Between the top of a robot's waist shaft, 100 mm across, and the underside of its turntable there is a gap that comes out anywhere from 3.5 to 4.5 mm, depending on the castings. Shaft and turntable each have a bearing of their own, and this part must fill the gap within 0.01 mm so that neither bearing strains the other when the joint is screwed up. A 40 mm pilot passes through the middle; six M10 screws and two 10 mm dowels pass on a 76 mm circle, the screws every 60 degrees from zero and the dowels at 90 and 270. The joint carries up to 880 N m, and the dowels are there to take it. One is fitted to each of 300 robots a year.

Since the gap is known only once the parts are together, the thickness has to be made last. The outline can be cut in advance, and both faces are then ground to the measured gap at assembly, 4 mm being the middle of the range. A stack of loose foils would be quicker, but would add soft layers that settle under the screws and let them slacken.

It is laser cut from soft steel sheet more than 4.5 mm thick, so that there is always stock to grind. The outside is 98 mm, a millimetre inside the shaft's edge all round, so it cannot stand out and foul anything. The middle hole is 40.5 mm and clears the pilot.

All eight holes are 11 mm. The dowels should locate shaft and turntable and carry the torque straight from one to the other, not bear on the shim, so it has play round them. The faces stay bare and flat, because paint or plating would spoil both the thickness and the grip.

CAD program (CadQuery, mm):

```python
"""Waist shim."""

import math
import cadquery as cq


def polar(radius, angle):
    return radius * math.cos(math.radians(angle)), radius * math.sin(math.radians(angle))


def circle(diameter, count, start=0):
    return [polar(diameter / 2, start + 360 * k / count) for k in range(count)]


TABLE_PILOT = 40
TABLE_SHAFT_SCREWS = circle(76, 6)
TABLE_SHAFT_SCREWS_D = 11
TABLE_SHAFT_DOWELS = circle(76, 2, 90)
WAIST_SHIM_T = 4  # ground at assembly to the measured gap, 3.5 to 4.5, within 0.01 and parallel, so that neither waist bearing strains the other
SHAFT_R = 50

shim = (
    cq.Workplane("XY")
    .circle(SHAFT_R - 1)
    .circle(TABLE_PILOT / 2 + 0.25)
    .pushPoints(TABLE_SHAFT_SCREWS + TABLE_SHAFT_DOWELS)
    .circle(TABLE_SHAFT_SCREWS_D / 2)
    .extrude(WAIST_SHIM_T)
)

result = shim
```
